- This piece joins two crossed slides of a bench mill: it rides on one and is the bed of the other, which carries the spindle.
- Datum: x from its front end, y from the upper rail's axis, z from the faces of the lower guide blocks.
- Below: four blocks, 27 wide, centred at x 24 and 112, y 7 and 59; M3 holes on 20 × 20, 3.5 deep. A nut holder at z 0, with M4 threads at x 55 and 81, y 22 and 34.
- Above: a 20 mm rail, 229 long, underside at z 8.5, four M5 from x 24.5 every 60. Screw supports with feet at z 10, M5 at x 9 and 188, y 58.5 and 95.5.
- A motor plate against the end at x 229, with two M4 at y 65 and 89.
- Two home switches, each on two M3: one below at x 119.5 and 137.5, y -41; one above at x 224, y 38 and 56. Four cable clips below, M4 at x 214, y -18, 2, 22 and 86.
- 150 N sideways at the cutter, up to 138 in front of x 0 and 74 up.
- Chips and mist; 200 a year.

Only 10 mm lie between the lower blocks and the upper screw's supports, while the plate reaches 117 mm past the second rail. At that thickness steel is about three times as stiff as aluminium, so I mill it from C45: 229 × 148 × 10 mm, about 2.6 kg, blackened.

The rail's groove is 1.5 mm deep and 0.1 mm wider than the rail, which is pushed against one wall. Two 4 mm dowels on the underside touch the sides of the first rail's blocks. Groove and dowel holes come from one set-up, so they square the two slides.

Screws into the blocks and the nut holder sink below the top face. Four of them lie under the upper rail and a fifth under the front screw support, so that rail and the screw with its supports are fitted afterwards.

The motor plate's M4 threads enter the end at mid-thickness, with 3 mm of steel above and below. The rail's and supports' threads go right through, for full engagement in a thin plate.

CAD program (CadQuery, mm):

```python
"""Saddle. Rides on the blocks of the machine's X axis, which runs along y here, and is the bed of its Z axis, which runs along x.

The part is built from the brief's datum. Its neighbours' places are in the machine's frame, where that datum lies at SADDLE: (0, 91, 118)."""

from math import radians, tan
import cadquery as cq

X_RANGE = (-75, 92)
Z_RANGE = (-45, 80)
DOWEL_GRIP = 0.02
Z_SEAT, SEAT_PLAY = 1.5, 0.1  # the rails' grooves; each rail is pushed against its groove's first wall

X_BLOCK_W, X_BLOCK_HOLES = 27, 20  # MGN12H
Z_RAIL_W, Z_RAIL_PITCH, Z_RAIL_FIRST = 20, 60, 24.5  # EGW20SB, screwed from below
X_RAIL_SPAN = 88
X_BLOCKS_Y = (98, 150)
FEED_NUT_L = 28  # SFK1204, X and Z
BUFFER_T = 5
SUPPORT_H = 20
SUPPORT_HOLES = 37
CAP_AT, CAP_T, FIXED_L, FLOATING_L = 36, 5, 18, 14
FIXED_AT = CAP_AT + CAP_T
Z_PLATE_T = 9
X_SCREW_X, X_NUT_Y = 68, 136
SPINDLE_Y = 91
SADDLE_L, SADDLE_Y, SADDLE_T = 229, (44, 192), 10
Z_SCREW_Y = 168
Z_NUT_X = 94
BASE_W = 128
CLAMP_X = 59
CLAMP_L = 78
FLAG_T = 1
FLAG_BLADE = 9
HOME_MARGIN = 2  # a flag breaks its beam so far before the buffer
X_FLAG_Y = 140
SWITCH_HOLES = 18
CLIP_EYE_Y = 9
PITCH = {3: 0.5, 4: 0.7}
CLEARANCE = {3: 3.4, 4: 4.5}
COUNTERBORE = {3: 6.2, 4: 7.5}
SMALL_DOWEL_D = 4


def about(middle, span):
    return middle - span / 2, middle + span / 2


def grid(xs, ys):
    """Places at all combinations of the machine's x and y, in the part's frame."""
    return [(x, y - SPINDLE_Y) for x in xs for y in ys]


def tapped(m, length, grip):
    """A tapped hole from z = 0 downward for a screw; its drill goes two pitches further and ends in a 140 degree point."""
    depth = round(length - grip + 1.5 * PITCH[m] + 0.3, 1)
    drill, end = m - PITCH[m], depth + 2 * PITCH[m]
    return (
        cq.Workplane("XZ")
        .polyline([
            (0, 0),
            (m / 2, 0),
            (m / 2, -depth),
            (drill / 2, -depth),
            (drill / 2, -end),
            (0, -end - drill / 2 * tan(radians(20))),
        ])
        .close()
        .revolve(360, (0, 0, 0), (0, 1, 0))
        .val()
    )


def tools(tool, plane, points):
    """The tool at each point of a plane."""
    return cq.Workplane(plane).pushPoints(points).eachpoint(lambda place: tool.moved(place), True)


X_RAILS_X = about(X_SCREW_X, X_RAIL_SPAN)
X_BLOCK_SCREWS = grid(
    [x for rail in X_RAILS_X for x in about(rail, X_BLOCK_HOLES)],
    [y for block in X_BLOCKS_Y for y in about(block, X_BLOCK_HOLES)],
)
X_HOLDER_SCREWS = grid(about(X_SCREW_X, 26), (X_NUT_Y - 11, X_NUT_Y - 23))
SADDLE_DOWELS = grid([X_RAILS_X[0] + (X_BLOCK_W + SMALL_DOWEL_D) / 2], X_BLOCKS_Y)

Z_RAIL_SCREWS = grid([Z_RAIL_FIRST + k * Z_RAIL_PITCH for k in range(4)], [SPINDLE_Y])
FIXED_X = SADDLE_L + Z_PLATE_T - FIXED_AT - FIXED_L / 2
FLOATING_X = Z_NUT_X - FEED_NUT_L + Z_RANGE[0] - BUFFER_T - FLOATING_L / 2
SUPPORT_SCREWS = grid((FIXED_X, FLOATING_X), about(Z_SCREW_Y, SUPPORT_HOLES))
Z_SWITCH_X = CLAMP_X + CLAMP_L + FLAG_BLADE + Z_RANGE[1] - HOME_MARGIN
Z_SWITCH_SCREWS = grid([Z_SWITCH_X], about(138, SWITCH_HOLES))
SADDLE_CLIPS = grid([214], (73, 93, 113, Z_SCREW_Y + CLIP_EYE_Y))

Z_PLATE_SCREWS = [(y - SPINDLE_Y, SADDLE_T + SUPPORT_H - 25) for y in about(Z_SCREW_Y, 24)]
X_SWITCH_Y = X_FLAG_Y - X_RANGE[1] + HOME_MARGIN
X_SWITCH_SCREWS = [(x, SPINDLE_Y - X_SWITCH_Y) for x in about(BASE_W + FLAG_T / 2, SWITCH_HOLES)]

END = cq.Plane(origin=(SADDLE_L, 0, 0), xDir=(0, 1, 0), normal=(1, 0, 0))
UNDERSIDE = cq.Plane(origin=(0, 0, 0), xDir=(1, 0, 0), normal=(0, 0, -1))

rail_seat = (
    cq.Workplane("XY")
    .box(SADDLE_L, Z_RAIL_W + SEAT_PLAY, Z_SEAT, centered=False)
    .translate((0, -Z_RAIL_W / 2, SADDLE_T - Z_SEAT))
)

saddle = (
    cq.Workplane("XY")
    .box(SADDLE_L, SADDLE_Y[1] - SADDLE_Y[0], SADDLE_T, centered=False)
    .translate((0, SADDLE_Y[0] - SPINDLE_Y, 0))
    .cut(rail_seat)
    .copyWorkplane(cq.Workplane("XY", origin=(0, 0, SADDLE_T)))
    .pushPoints(SADDLE_DOWELS)
    .hole(SMALL_DOWEL_D - DOWEL_GRIP)
    .pushPoints(X_BLOCK_SCREWS)
    .cboreHole(CLEARANCE[3], COUNTERBORE[3], SADDLE_T - 5)
    .pushPoints(X_HOLDER_SCREWS)
    .cboreHole(CLEARANCE[4], COUNTERBORE[4], 4.5)
    .pushPoints(Z_RAIL_SCREWS + SUPPORT_SCREWS)
    .hole(5)
    .pushPoints(Z_SWITCH_SCREWS)
    .hole(3)
    .pushPoints(SADDLE_CLIPS)
    .hole(4)
    .cut(tools(tapped(4, 12, 4.5), END, Z_PLATE_SCREWS))
    .cut(tools(tapped(3, 8, 3), UNDERSIDE, X_SWITCH_SCREWS))
)

result = saddle
```
